- This is the housing-side half of the split outer ring of a crossed roller bearing in a robot gearbox.
- Heights count from its face on the housing, toward the output.
- Housing: spigot 69.98 across and 1.8 high; seat 85 across; sixteen M3 screws pass through on a 79 mm circle, from 0 degrees.
- Rollers: 26, 6 mm across and 5.8 long, on a 62 mm circle at height 7.5, leaning 45 degrees alternately in and out.
- Front half: meets this piece at height 5.5, with a centring bore of 72.4 that is 2.1 deep. A groove at the bore's mouth, 1 wide and 0.45 deep, clears the radius at the foot of this piece's spigot and takes an O-ring of 0.6 mm cord, stretched on that spigot. Eight M3 screws come through it on the 79 mm circle, from 11.25 degrees in 45 degree steps, and reach 4 mm in.
- Inner ring: 61 across, turning.
- Load: up to 1.8 kN on one roller.
- Greased; 5,000 needed yearly.

Rollers at 1.8 kN need a hard, ground race, while the eight M3 screws need sound threads. The ring is forged from 100Cr6, then turned, drilled and tapped soft. Only the band of the race is hardened, so the threads stay tough. Race and seats are ground last.

The race is one flank of a right-angled groove. It stops 0.1 mm short of the rollers' middle plane, so the two halves meet on their flat faces and not at the groove's root. A 72.38 mm spigot enters the front half with 0.02 mm of play and keeps the two flanks concentric.

The inner shoulder is 63 mm across, which leaves 1 mm to the turning ring. The 5.5 mm body is tapped right through and gives the M3 screws their 4 mm of thread. Inside corners have a 0.5 mm radius against quench cracks.

The model, in CadQuery:

```python
"""Rear outer ring. The half of the bearing's outer ring that sits on the housing. Origin: that face."""

import math
import cadquery as cq

EDGE = 0.3  # edge break
HOLE_EDGE = 0.2  # at the mouths of small holes
QUENCH_R = 0.5  # inside corners of hardened pieces
PILOT_PLAY = 0.02  # on the diameter, off the spigot
CLEARANCE = {3: 3.4, 5: 5.5, 6: 6.6}
BODY_D = 85
SPIGOT_D = 70
RACE_D, RACE_DEPTH = 62, 11  # roller circle
ROLLER_D = 6
ROLLER_PLAY = 0  # the rollers are picked by grade for a few microns of preload
RACE_GAP = 1  # between the rings' shoulders
SPLIT_GAP = 0.2  # between the halves at the outer groove's root
SPLIT_DEPTH = 13
BEARING_DEPTH = 18.5
REGISTER_D = 72.4  # centres the two halves
SPIGOT_BORE_H = 2
RING_CIRCLE, RING_M = 79, 3
CASE_SCREWS, RING_SCREWS = 16, 8  # into the housing, and into the rear half
RACE_HALF = (ROLLER_D / 2 + ROLLER_PLAY) * math.sqrt(2)  # half the diagonal of the square that the two grooves enclose
RACE_MOUTH = RACE_HALF - RACE_GAP / 2  # half a groove's width at the shoulder
REAR_T = BEARING_DEPTH - SPLIT_DEPTH
RING_SCREW_ANGLE = 180 / CASE_SCREWS


def rear_ring_section():
    """The closed half section of the ring, in the XZ plane."""
    race = BEARING_DEPTH - RACE_DEPTH
    top = race - SPLIT_GAP / 2
    spigot_r, body_r = SPIGOT_D / 2, BODY_D / 2
    register_r = (REGISTER_D - PILOT_PLAY) / 2
    shoulder_r = (RACE_D + RACE_GAP) / 2
    return (
        cq.Workplane("XZ")
        .moveTo(spigot_r, EDGE)
        .lineTo(spigot_r + EDGE, 0)
        .lineTo(body_r - EDGE, 0)
        .lineTo(body_r, EDGE)
        .lineTo(body_r, REAR_T - EDGE)
        .lineTo(body_r - EDGE, REAR_T)
        .lineTo(register_r + QUENCH_R, REAR_T)
        .tangentArcPoint((register_r, REAR_T + QUENCH_R), relative=False)
        .lineTo(register_r, top - EDGE)
        .lineTo(register_r - EDGE, top)
        .lineTo(RACE_D / 2 + RACE_HALF - SPLIT_GAP / 2, top)
        .lineTo(shoulder_r, race - RACE_MOUTH)
        .lineTo(shoulder_r, SPIGOT_BORE_H)
        .lineTo(spigot_r - QUENCH_R, SPIGOT_BORE_H)
        .tangentArcPoint((spigot_r, SPIGOT_BORE_H - QUENCH_R), relative=False)
        .close()
    )


screw_face = cq.Workplane("XY", origin=(0, 0, REAR_T))

ring = (
    rear_ring_section()
    .revolve(360, (0, 0, 0), (0, 1, 0))
    .copyWorkplane(screw_face)
    .polarArray(RING_CIRCLE / 2, 0, 360, CASE_SCREWS)
    .hole(CLEARANCE[RING_M])
    .copyWorkplane(screw_face)
    .polarArray(RING_CIRCLE / 2, RING_SCREW_ANGLE, 360, RING_SCREWS)
    .cskHole(RING_M, RING_M + 2 * HOLE_EDGE, 90)
)

result = ring
```
